Needed: the removable roof and left side over the rear of a plate washer's wet bay. 300 a year. Coordinates in mm: x right, y back, z up from the bench.
- Outer faces at x −165 and z 185, lower edge at z 15.
- In front it laps over a bulkhead whose face is at y 147. The bulkhead's left wall stands at x −163.5 and runs back to y 196, nearly up to the roof.
- At the right a partition stands at x 1.5, and the neighbouring cover's edge hangs down to z 185.3.
- The rear panel is 1.5 thick and powder-coated. Its outside is at y 337 and its top edge at z 182, with M3 nuts at x −122.5 and −42.5, z 171.
- The base's flange is at x −163.8, with M3 nuts at y 215 and 305, z 23.5.
- The cover goes on from the left, after everything else there.
- Liquid spilled on the roof must run off outside.

Roof and side are one sheet of 1.2 mm DC01 with a single long corner, laser-cut, folded and powder-coated. The cover carries nothing, so it needs no thicker sheet.

The spill decides the rear edge. The roof runs on over the rear panel and folds down 20 mm outside it, so water drips off behind the machine. This lap also takes the two rear screws; two more go through the side into the base.

The roof's right edge is free and would be limp, so a 10 mm lip is folded down there. The lip starts only at y 199. Since the cover slides on from the left, a lip farther forward would strike the bulkhead's wall, which ends at y 196. A slot at the lip's front end lets it fold without tearing the flat part. The roof ends at x 1.2, which leaves 0.3 mm to the partition. A little liquid can seep through there and through the slot, but only into the wet bay.

Side and lip end at y 334.7, short of the rear panel's inside at y 335.5. If they ran right up to it, there would be 1.5 mm up to the lap for a panel of 1.5 mm, and powder of about 0.07 mm on each of four faces takes another 0.3 mm, so the cover would jam as it slides on. With 2.3 mm up to the lap, 0.5 mm of play is left. A little liquid can seep in there too, but again only into the wet bay.

The front edge needs a dam. The roof is level, so without one a spill would also run forward over the edge at y 149 and down the bulkhead's face into the bay. A self-adhesive rubber strip, 3 mm wide and 3 mm high, is stuck across the roof after the powder, at y 152 to 155, from x −162 to −0.5. There it clears the open hood, which leans back over the edge, by 2 mm. Drops that land in front of the strip, and a little that seeps past its right end, still reach the bay. The strip is bought, so the model shows the sheet alone.

The model, in FreeCAD:

```python
"""Left cover."""

import FreeCAD as App
import Part
from FreeCAD import Vector

AFT = Vector(0, 1, 0)
LEFTWARD = Vector(-1, 0, 0)


def seats(way, *points):
    """A hole pattern on a mating face; way points to the screws' heads."""
    return [(Vector(*p), way) for p in points]


def pair(half, middle=0):
    return (middle - half, middle + half)


CLEAR = {3: 3.4, 4: 4.5}
EDGE_BREAK = 0.2
LEFT = -165
BACK = 337
FLOOR = 15
ROOF = 185
COVER_FRONT = 149
SHEET = 1.5
SKIN = 1.2
BEND_R = 1.5
FLANGE = 16
HOLE_IN = 10
RELIEF = 1.5
BEND, SKIN_BEND = BEND_R + SHEET, BEND_R + SKIN
UNDER = FLOOR - SHEET
REAR = BACK - SHEET
SIDE_END = REAR - 0.8  # where side and lip end: 0.3 for the powder and 0.5 of play before the rear panel
LEG_END = 196
LAP, LAP_HOLE, LAP_END, ROOF_LIP = 20, 14, SKIN_BEND + 0.5, 10  # the fold behind the rear panel: its depth, its holes' distance below the roof, its inset at each end; then the depth of the stiffening lip
BAY_X = LEFT / 2
LEFT_SIDE = seats(LEFTWARD, *[(LEFT + SKIN, y, UNDER + HOLE_IN) for y in (215, 305)])
LEFT_REAR = seats(AFT, *[(x, BACK, ROOF - LAP_HOLE) for x in pair(40, BAY_X)])


def fold(points, t, r=BEND_R):
    """The section of a sheet t thick that is folded square along three points; it lies on the inside of the bend."""
    start, corner, end = [Vector(*p) for p in points]
    a = (start - corner).normalize()
    b = (end - corner).normalize()
    outer = [corner + a * (r + t), corner + b * (r + t)]
    inner = [outer[0] + b * t, outer[1] + a * t]
    centre = corner + (a + b) * (r + t)
    out = (a + b).normalize() * -1
    return Part.Face(Part.Wire([
        Part.LineSegment(start, outer[0]).toShape(),
        Part.Arc(outer[0], centre + out * (r + t), outer[1]).toShape(),
        Part.LineSegment(outer[1], end).toShape(),
        Part.LineSegment(end, end + a * t).toShape(),
        Part.LineSegment(end + a * t, inner[1]).toShape(),
        Part.Arc(inner[1], centre + out * r, inner[0]).toShape(),
        Part.LineSegment(inner[0], start + b * t).toShape(),
        Part.LineSegment(start + b * t, start).toShape(),
    ]))


def cut_edges(sheet, t):
    """Where a sheet's two sides meet its cut outline and openings. On the outer panels they are broken with an abrasive brush, by hand, before the powder."""
    edges = []
    for edge in sheet.Edges:
        middle = edge.valueAt((edge.FirstParameter + edge.LastParameter) / 2)
        normals = [
            face.normalAt(*face.Surface.parameter(middle))
            for face in sheet.Faces
            if any(edge.isSame(e) for e in face.Edges)
        ]
        if normals[0].dot(normals[-1]) < 0.5 and abs(edge.Length - t) > 0.01:
            edges.append(edge)
    return edges


def length(limits):
    return limits[1] - limits[0]


def roof_lap(limits, z, brushed):
    """A roof runs on over the rear panel's edge and folds down behind it, so that a spill runs off outside."""
    x = limits[0] + LAP_END
    section = fold([(x, BACK + SKIN, z - LAP), (x, BACK + SKIN, z), (x, BACK - FLANGE, z)], SKIN)
    lap = section.extrude(Vector(length(limits) - 2 * LAP_END, 0, 0))
    if brushed:
        lap = lap.makeChamfer(EDGE_BREAK, cut_edges(lap, SKIN))
    return lap


brushed = True

behind_leg = (LEG_END + BEND, SIDE_END)
section = fold([(SKIN, SIDE_END, ROOF), (LEFT, SIDE_END, ROOF), (LEFT, SIDE_END, FLOOR)], SKIN)
cover = section.extrude(Vector(0, COVER_FRONT - SIDE_END, 0))

# room for the lip's bend, with a round-ended relief in front of it
bend_x = SKIN - SKIN_BEND
clear_x = SKIN + SKIN_BEND
relief_start = Vector(bend_x, behind_leg[0] - RELIEF, ROOF)
relief_end = Vector(bend_x, behind_leg[0], ROOF)
relief_tip = Vector(bend_x - RELIEF / 2, behind_leg[0] - RELIEF / 2, ROOF)
notch = Part.Wire([
    Part.Arc(relief_start, relief_tip, relief_end).toShape(),
    *Part.makePolygon([
        relief_end,
        Vector(bend_x, behind_leg[1], ROOF),
        Vector(clear_x, behind_leg[1], ROOF),
        Vector(clear_x, behind_leg[0] - RELIEF, ROOF),
        relief_start,
    ]).Edges,
])
cover = cover.cut(Part.Face(notch).extrude(Vector(0, 0, -SKIN)))

section = fold([(SKIN, SIDE_END, ROOF - ROOF_LIP), (SKIN, SIDE_END, ROOF), (SKIN - FLANGE, SIDE_END, ROOF)], SKIN)
cover = cover.fuse(section.extrude(Vector(0, -length(behind_leg), 0))).removeSplitter()
if brushed:
    cover = cover.makeChamfer(EDGE_BREAK, cut_edges(cover, SKIN))
cover = cover.fuse(roof_lap((LEFT, SKIN), ROOF, brushed)).removeSplitter()
for p, way in LEFT_REAR + LEFT_SIDE:
    cover = cover.cut(Part.makeCylinder(CLEAR[3] / 2, 2 * BEND, p - way * BEND, way))

result = cover  # the sheet alone; the rubber strip, 3 x 3, is stuck across the roof at y 152 to 155 after the powder
Part.show(result)
```
